Most of the electrics of a machine, about 8 kg, are wired on a bench and then hung in its cabinet in one go. Sizes run from the midline, right as seen from the rear, and from the floor. Two uprights have M6 studs at x ±330, heights 195 and 790. The room is x ±435, heights 151 to 836. M4 points: drives at x 100, 180 and 260 (heights 533, 707); controller -20 (503, 717); glue regulator 290 (248, 412); filter -260 (203, 297); rail -285 and 165 (400); earth bar -129 and 9 (250). A circuit board needs M3 standoffs at x -274 and -126 (576, 664). The carrier must be earthed through its fixings. 120 a year.

A flat sheet carries everything and can lie on a bench for wiring. It is laser cut from 2 mm galvanised DX51D and left unpainted, so toothed washers on the studs bite into bare metal and earth it.

The plate is 800 x 645 mm, from height 170 to 815, which clears the room by 35 mm at each side and about 20 mm above and below. It weighs 8 kg, so with its load about 16 kg hangs on four studs, or 40 N each. No folded edges are needed, because the uprights back the plate near both sides.

The four stud holes are 7.5 mm for M6, since welded studs don't stand exactly in place. Sixteen 5.4 mm holes take M4 clinch nuts, and four 4.2 mm holes take the board's M3 standoffs. Pressed-in threads let each unit be changed from the cabinet's rear, which the units face, with no nut to hold behind the plate. The corners are rounded to 5 mm for handling.

CAD program (build123d, mm):

```python
"""Back plate, drawn lying flat: x runs from the midline to the right as seen from the rear, y is the height above the floor, and the units stand on z = 0."""

from build123d import *

UP = (0, 0, 1)
DOWN = (0, 0, -1)
RIGHT = (1, 0, 0)
BACK = (0, 1, 0)
SIDES = (1, -1)
CUT = Mode.SUBTRACT
BACK_X, BACK_Z, BACK_T, UPRIGHT_X, BACK_STUD_Z = 400, (170, 815), 2, 330, (195, 790)
DRIVES_AT, DRIVE_BOX = {"X": (100, 620), "Y": (180, 620), "Z": (260, 620)}, (40, 160, 150)
CONTROLLER_AT, CONTROLLER_BOX = (-20, 610), (70, 200, 140)
DISPENSER_AT, DISPENSER_BOX = (290, 330), (150, 150, 70)
FILTER_AT, FILTER_BOX = (-260, 250), (50, 80, 40)
BOARD_AT = (-200, 620)
BOARD_HOLES = (148, 88)
DIN_AT = (-60, 400)
DIN_PITCH = 450
EARTH_BAR_AT = (-60, 250)
EARTH_BAR_PITCH = 138
CLINCH = {3: (4.2, 6.3, 1.5), 4: (5.4, 7.9, 2), 5: (6.4, 8.7, 2), 6: (8.7, 11, 4)}  # hole, body, height
WIDE_M6 = 7.5  # takes up a weldment's tolerance


def place(origin, z=UP, x=None):
    """A place whose z, and x if given, point those ways."""
    return Location(Plane(origin, x or (BACK if abs(z[0]) > 0.9 else RIGHT), z))


def grid(across, along):
    return [(a * across / 2, b * along / 2) for a in SIDES for b in SIDES]


def rect(a0, a1, b0, b1, radius=0):
    return [(a0, b0, radius), (a1, b0, radius), (a1, b1, radius), (a0, b1, radius)]


def outline(plane, corners):
    """A sketch through corners (a, b) or (a, b, radius)."""
    with BuildSketch(plane) as sketch:
        Polygon(*[c[:2] for c in corners], align=None)
        for a, b, radius in [c for c in corners if len(c) == 3 and c[2]]:
            fillet(sketch.vertices().sort_by_distance((a, b, 0))[0], radius)
    return sketch.sketch


def prism(axis, start, end, corners, mode=Mode.ADD):
    """Extrudes an outline along an axis; corners are (y, z), (x, z) or (x, y)."""
    plane, way = {"x": (Plane.YZ.offset(start), RIGHT), "y": (Plane.XZ.offset(-start), BACK), "z": (Plane.XY.offset(start), UP)}[axis]
    extrude(outline(plane, corners), amount=end - start, dir=way, mode=mode)


def boss(points, way, d, length, mode=Mode.ADD):
    with Locations(*[place(p, way) for p in points]):
        Cylinder(d / 2, length, align=(Align.CENTER, Align.CENTER, Align.MIN), mode=mode)


def holes(points, way, d, depth):
    boss(points, way, d, depth, CUT)


EARED = [*[(at, DRIVE_BOX) for at in DRIVES_AT.values()], (CONTROLLER_AT, CONTROLLER_BOX), (DISPENSER_AT, DISPENSER_BOX), (FILTER_AT, FILTER_BOX)]
EAR_SCREWS = [(x, z + s * (size[1] / 2 + 7)) for (x, z), size in EARED for s in SIDES]
DIN_SCREWS = [(DIN_AT[0] + s * DIN_PITCH / 2, DIN_AT[1]) for s in SIDES]
EARTH_BAR_SCREWS = [(EARTH_BAR_AT[0] + s * EARTH_BAR_PITCH / 2, EARTH_BAR_AT[1]) for s in SIDES]
BOARD_STANDOFFS = [(BOARD_AT[0] + x, BOARD_AT[1] + z) for x, z in grid(*BOARD_HOLES)]

with BuildPart() as part:
    prism("z", -BACK_T, 0, rect(-BACK_X, BACK_X, *BACK_Z, 5))
    holes([(s * UPRIGHT_X, z, 0) for s in SIDES for z in BACK_STUD_Z], DOWN, WIDE_M6, BACK_T)
    holes([(x, z, 0) for x, z in EAR_SCREWS + DIN_SCREWS + EARTH_BAR_SCREWS], DOWN, CLINCH[4][0], BACK_T)
    holes([(x, z, 0) for x, z in BOARD_STANDOFFS], DOWN, CLINCH[3][0], BACK_T)

result = part.part
```
